We need 3,000 small pinions a year for the second reduction of a servo, 4:1. Each turns on a fixed, hardened Ø2.49 pin at up to about 4,600 rpm and carries 0.13 N m at stall. Heights run up from the bush that it stands on. A wheel 1 mm thick is fixed to it from 0.1 to 1.1; the wheel's hole is broached to match the pinion's teeth and grips their tips at Ø4.18. The pinion drives a 52-tooth wheel, module 0.3, shift -0.55, on an axis 9.8 mm away, with its face from 1.3 to 2.8. The next gear on the pin starts at 3, with a 0.1 mm shim below it. The shop cannot grind inside a hole this small.

A 4:1 ratio against 52 teeth gives 13. At module 0.3 their plain centres are 9.75 mm, and a shift of +0.7 against the wheel's -0.55 opens them to 9.8. The shift also thickens the root to Ø3.57, which leaves 0.5 mm of wall round the bore.

The teeth carry 0.13/0.00195 = 67 N on a 1.5 mm face, so the pinion is 16MnCr5, turned, hobbed and case-hardened. The bore is reamed to Ø2.52 before hardening, since it cannot be ground after, and has 0.03 mm of play on the pin.

The teeth run the whole 2.9 mm length. Over the lowest 1.1 mm their tips are ground down to Ø4.2 with a 0.3 mm lead-in, and that stub presses 0.02 mm into the fixed wheel. The full teeth above it cover the whole face of the driven wheel.

The model, in CadQuery:

```python
"""First pinion."""

import math
import cadquery as cq

LEAD_IN = 0.3
PRESSURE_ANGLE = 20
BACKLASH = 0.02
MODULE, TEETH, SHIFT, TRIM = 0.3, 13, 0.7, 0.12
FACE_1 = 1
PINION_1_L = 2.9
STUB_1_D = 4.2
STUB_PROUD = 0.1
LONG_SEAT = 2.5
BORE_OVER, BORE_BEVEL = 0.02, 0.1  # too small to grind, the gears' bores are reamed before hardening

tip_d = MODULE * (TEETH + 2 + 2 * SHIFT) - TRIM
root_d = MODULE * (TEETH - 2.5 + 2 * SHIFT)


def polar(radius, degrees):
    return radius * math.cos(math.radians(degrees)), radius * math.sin(math.radians(degrees))


def flank(outer, thinning):
    """Radius and half tooth angle where the round root ends, and at three places along the involute."""
    alpha, pitch = math.radians(PRESSURE_ANGLE), MODULE * TEETH / 2
    base, inner = pitch * math.cos(alpha), root_d / 2 + 0.25 * MODULE
    thickness = MODULE * (math.pi / 2 + 2 * SHIFT * math.tan(alpha)) - thinning
    involute = lambda a: math.tan(a) - a
    half = lambda r: math.degrees(thickness / (2 * pitch) + involute(alpha) - involute(math.acos(min(1, base / r))))
    start = max(base, inner + 0.1 * MODULE)
    return [(r, half(r)) for r in (inner, start, (start + outer) / 2, outer)]


def teeth():
    """The outline of a spur gear, with a tooth on +X."""
    places, step = flank(tip_d / 2, BACKLASH), 360 / TEETH
    form, foot = places[0]
    outline = cq.Workplane("XY").moveTo(*polar(form, -foot))
    for k in range(TEETH):
        turn = k * step
        rise = [polar(r, turn - half) for r, half in places]
        fall = [polar(r, turn + half) for r, half in places[::-1]]
        outline = (
            outline.lineTo(*rise[1])
            .threePointArc(rise[2], rise[3])
            .threePointArc(polar(tip_d / 2, turn), fall[0])
            .threePointArc(fall[1], fall[2])
            .lineTo(*fall[3])
            .threePointArc(polar(root_d / 2, turn + step / 2), polar(form, turn + step - foot))
        )
    return outline.close()


length = PINION_1_L
stub_l = FACE_1 + STUB_PROUD
bore, stub_r, beyond = LONG_SEAT + BORE_OVER, STUB_1_D / 2, tip_d

turned_off = (
    cq.Workplane("XZ")
    .polyline([(stub_r - LEAD_IN, 0), (beyond, 0), (beyond, stub_l), (stub_r, stub_l), (stub_r, LEAD_IN)])
    .close()
    .revolve(360, (0, 0), (0, 1))
)

result = (
    teeth()
    .extrude(length)
    .cut(turned_off)
    .faces(">Z")
    .workplane(origin=(0, 0, 0))
    .hole(bore)
    .edges("%CIRCLE")
    .filter(lambda e: abs(2 * e.radius() - bore) < 0.001)
    .chamfer(BORE_BEVEL)
)
```
